Each wheel of a 55 kg loaded rover hangs on a housing that joins the leg, the gearmotor and the wheel's bearings, and can see 270 N upward plus 12 N m of drive torque. With the wheel's middle plane as zero and counting inboard along the axle, a seal and two 15 x 24 x 5 bearings go in as a cartridge between -10 and 18 mm under a 52 mm cap, the 42 mm motor's face is at 30 mm (pilot 25, four M4 on 35) and the motor ends at 164; the leg's two plates, 40 mm apart, bring M4 bolts at 88 and 119 mm, 52 mm above the axle; the leg's core, which fills the gap between the plates from 77 to 130 mm, ends 62 mm above the axle. The wheel's inner cover leaves a 68 mm opening at 50 to 52 mm, the ground is 104 mm below the axle, and eight are made a year for sandy, hot sites.

A narrow nose, a wide body and a lug on top would mean a lot of milling from solid, and eight a year won't pay for a mould. I sinter it in PA12 and bore the bearing seat afterwards, in one pass from the nose, so both bearings line up. The seat is 23.91 mm, tight enough to keep its grip when the nylon warms.

The nose is 52 mm across, like the cap, and widens only from 46 mm on, so it clears the cover's opening by 3 mm. Four long screws through cap and nose reach the motor, and hold all three together.

At the neck the wall is 4.5 mm: 270 N × 46 mm gives under 2 MPa. The nearer leg bolt takes 270 × 119 / 31 = 1,040 N, about 6 MPa over the 40 mm lug.

Behind the neck the body is 88 mm across with 3 mm walls. That leaves air round the motor, and six 6 mm vents let heat out.

CAD program (FreeCAD, mm):

```python
"""Drive housing. z runs inboard along the axle from the wheel's middle plane, and up is -y."""

import math
import FreeCAD as App
import Part
from FreeCAD import Vector

CLEAR = {2.2: 2.4, 3: 3.4, 4: 4.5, 5: 5.5, 6: 6.6}  # ISO 273 medium
BEARINGS = {"608": (8, 22, 7), "685": (5, 11, 5), "688": (8, 16, 5), "6002": (15, 32, 9), "6802": (15, 24, 5), "6805": (25, 37, 7), "6806": (30, 42, 7),
            "6812": (60, 78, 10), "6901": (12, 24, 6), "6902": (15, 28, 7)}
LEAD_IN = 0.4
NYLON_SEAT_GRIP = (0.004, 0.09)  # of a bearing's diameter, and at most: the seat still grips at 45 C


def polar(r, angle):
    return r * math.cos(math.radians(angle)), r * math.sin(math.radians(angle))


def bolt_circle(d, count, first=0):
    return [polar(d / 2, first + 360 * k / count) for k in range(count)]


def holes(d, points, start, end, along="z"):
    """Cylinders between two places on an axis. The points are (y, z) along x, or (x, y) along z."""
    if along == "x":
        return [Part.makeCylinder(d / 2, end - start, Vector(start, y, z), Vector(1, 0, 0)) for y, z in points]
    return [Part.makeCylinder(d / 2, end - start, Vector(x, y, start)) for x, y in points]


def spin(*corners):
    """Revolves a polygon drawn in (r, z) about the z axis."""
    points = [Vector(r, 0, z) for r, z in corners]
    face = Part.Face(Part.makePolygon(points + points[:1]))
    return face.revolve(Vector(0, 0, 0), Vector(0, 0, 1), 360)


def side_profile(start, steps, lead, outward):
    """(r, z) along a row of steps (diameter, end), with a lead-in on each edge that stands out."""
    points, z = [], start
    for k, (d, end) in enumerate(steps):
        before = outward * (d - steps[k - 1][0]) if k else d
        after = outward * (d - steps[k + 1][0]) if k + 1 < len(steps) else d
        c = lead if end - z > 4 * lead else 0
        edge = d / 2 - outward * c
        points += [(edge, z), (d / 2, z + c)] if c and d and before > 3 * c else [(d / 2, z)]
        points += [(d / 2, end - c), (edge, end)] if c and d and after > 3 * c else [(d / 2, end)]
        z = end
    return points


def bore(start, steps):
    """A stepped bore (diameter, end), with a lead-in at the mouth of each step."""
    return spin((0, start), *side_profile(start, steps, LEAD_IN, -1), (0, steps[-1][1]))


def seat(size):
    """The bore that grips a bearing's outer ring in nylon."""
    outside, (share, most) = BEARINGS[size][1], NYLON_SEAT_GRIP
    return outside - min(round(share * outside, 2), most)


GEARMOTORS = {
    "wheel": (42, 104, 36, 30, 25, 12, 18, 5, 4, bolt_circle(35, 4, 45)),  # the end holds brake and encoder
    "slew": (42, 96, 36, 28, 25, 12, 22, 5, 4, bolt_circle(35, 4, 45)),  # likewise
    "plain": (36, 70, 33, 12, 22, 8, 16, 3, 3, bolt_circle(28, 4, 45)),
    "braked": (36, 27, 35, 50 + 14, 22, 8, 16, 3, 3, bolt_circle(28, 4, 45)),  # a two-stage gearhead, then a 545 can and a flat brake
    "small": (25, 46, 24, 19, 10, 6, 12, 2.5, 3, bolt_circle(19, 2, 90)),
}
CORE_HALF = 20
CORE_WALL = 6
LEG_IN = 77
LEG_OUT = 130
LUG_TOP = 62
BRACKET_BOLTS = [(-16.5, 138), (66, 137), (107, 85), (88, 52), (119, 52)]
NOSE_Z = -10
INNER_BEARING_Z = 13
DRIVE_FACE = 30
DRIVE_END = 150
DRIVE_D = 88
NOSE_R = 26
DRIVE_WALL = 3
DRIVE_SEAMS, DRIVE_VENTS = (DRIVE_END - 14, DRIVE_END - 34), [(-12, DRIVE_END - 24), (12, DRIVE_END - 24), (0, DRIVE_END - 56)]
COLLAR_Z, HUB_TIP = INNER_BEARING_Z + 5, DRIVE_FACE - 3

d, _, _, _, pilot, _, _, _, screw, screws_at = GEARMOTORS["wheel"]
outside = [(NOSE_R, NOSE_Z), (NOSE_R, 46), (DRIVE_D / 2, 68), (DRIVE_D / 2, DRIVE_END)]
motor_room = [(d / 2 + 0.5, DRIVE_FACE), (d / 2 + 0.5, 52), (DRIVE_D / 2 - DRIVE_WALL, 72), (DRIVE_D / 2 - DRIVE_WALL, DRIVE_END)]
seats = [(seat("6802"), COLLAR_Z), (21, HUB_TIP), (pilot + 0.2, DRIVE_FACE)]

lug = Part.makeBox(2 * CORE_HALF, LUG_TOP - DRIVE_D / 2 + 8, LEG_OUT - LEG_IN, Vector(-CORE_HALF, -LUG_TOP, LEG_IN))
part = spin((0, NOSE_Z), *outside, (0, DRIVE_END)).fuse(lug).removeSplitter()

pocket_half = CORE_HALF - CORE_WALL
pocket_in, pocket_out = BRACKET_BOLTS[3][0] + CORE_WALL, BRACKET_BOLTS[4][0] - CORE_WALL
pocket = Part.makeBox(2 * pocket_half, LUG_TOP - DRIVE_D / 2 - 1, pocket_out - pocket_in, Vector(-pocket_half, -LUG_TOP, pocket_in))
pocket = pocket.makeFillet(3, [e for e in pocket.Edges if e.BoundBox.YLength > 1])
part = part.cut(pocket)

part = part.cut(spin((0, DRIVE_FACE), *motor_room, (0, DRIVE_END)))
part = part.cut(bore(NOSE_Z, seats))

drills = holes(CLEAR[4], [(-z, y) for y, z in BRACKET_BOLTS[3:]], -CORE_HALF, CORE_HALF, "x")
drills += holes(CLEAR[screw], screws_at, NOSE_Z, DRIVE_FACE)
drills += holes(6, DRIVE_VENTS, -DRIVE_D, DRIVE_D, "x")
for drill in drills:
    part = part.cut(drill)

for z in DRIVE_SEAMS:
    part = part.cut(spin((DRIVE_D / 2 - 0.5, z), (DRIVE_D / 2, z - 0.5), (DRIVE_D / 2, z + 0.5)))

result = part.removeSplitter()
Part.show(result)
```
